The front end of a music box drum is an open steel tube and needs an end piece that carries it on a fixed pivot. The piece stays in the tube for good and turns with it, once in 12 s.

From the tube's end face: the bore is 11.6 mm across, with a chamfer 0.25 mm wide and 0.5 mm deep at its mouth. It is straight for 2.5 mm, then narrows slightly, and is closed at 6.5 mm. The tube's outside is 13 mm. The pivot is a steel point on the same axis, with a 60-degree included angle and a 1.2 mm flat tip, which stands 0.5 mm outside the end face. The frame begins 3.8 mm outside it, and the case floor is 8.4 mm from the axis.

The radial load is about 1 N. The tube's bore is as sintered, so expect some scatter. Quantity: 100,000 a year, indoors.

With 1 N at 5 turns a minute, acetal runs well on a steel point, and it gives enough to be pressed into a bore that varies. The cap is injection-moulded.

A full plug would be too tight in one shell and loose in the next. Mine is 11.4 mm across, clear of the bore, with twelve ribs 1 mm wide that stand at 11.7 mm. Only the rib tips crush, by 0.1 mm on the diameter. Their ends are tapered to start the press. The plug is 2.5 mm long, the straight depth of the bore, and cored to 8.5 mm so that its wall is close to the flange's 1.5 mm.

The flange is 15 mm across and stops against the tube's end. In its middle is a conical seat with the pivot's own angle, 2.4 mm wide at the mouth. It centres the drum and takes its end thrust.

The part in FreeCAD (millimetres):

```python
"""Drum cap. Z = 0 is the flange's outer face; the tube's end face is at Z = CAP_T, and the plug points up into the tube."""

from math import radians, tan
import FreeCAD as App
import Part
from FreeCAD import Vector

DRUM_BORE = 11.6
PLUG_L, PLUG_PLAY, PLUG_CORE, PLUG_LEAD = 2.5, 0.2, 8.5, 0.6
CRUSH_RIBS, CRUSH, CRUSH_W = 12, 0.1, 1  # ribs on the cap's plug, tight on the diameter
CAP_D = 15
CAP_T = 1.5
CONE_D = 2.4
CONE_ANGLE = 30
CONE_SLOPE = tan(radians(CONE_ANGLE))

O, Z = Vector(0, 0, 0), Vector(0, 0, 1)

crest, body, top = (DRUM_BORE + CRUSH) / 2, (DRUM_BORE - PLUG_PLAY) / 2, CAP_T + PLUG_L
cap = Part.makeCylinder(CAP_D / 2, CAP_T)

# Its plug is clear in the shell; only the tips of the ribs crush
plug_base = Vector(0, 0, CAP_T)
rib = Part.makeBox(CRUSH_W, CRUSH_W, PLUG_L, Vector(crest - CRUSH_W / 2, -CRUSH_W / 2, CAP_T))
ribs = [rib.rotated(O, Z, i * 360 / CRUSH_RIBS) for i in range(CRUSH_RIBS)]
# The envelope's seam lies between two ribs, so that each tip is one face
envelope = Part.makeCylinder(crest, PLUG_L, plug_base).rotated(O, Z, 180 / CRUSH_RIBS)
plug = (
    Part.makeCylinder(body, PLUG_L, plug_base)
    .multiFuse(ribs)
    .common(envelope)
    .cut(Part.makeCylinder(PLUG_CORE / 2, PLUG_L, plug_base))
)
lead_profile = Part.makePolygon([
    Vector(body - PLUG_LEAD / 4, 0, top),
    Vector(body + PLUG_LEAD, 0, top - 3 * PLUG_LEAD),
    Vector(body + PLUG_LEAD, 0, top),
    Vector(body - PLUG_LEAD / 4, 0, top),
])
lead = Part.Face(lead_profile).revolve(O, Z, 360)
cone = Part.makeCone(CONE_D / 2, CONE_D / 2 - CAP_T * CONE_SLOPE, CAP_T)

result = cap.fuse(plug).cut(lead).cut(cone).removeSplitter()
Part.show(result)
```
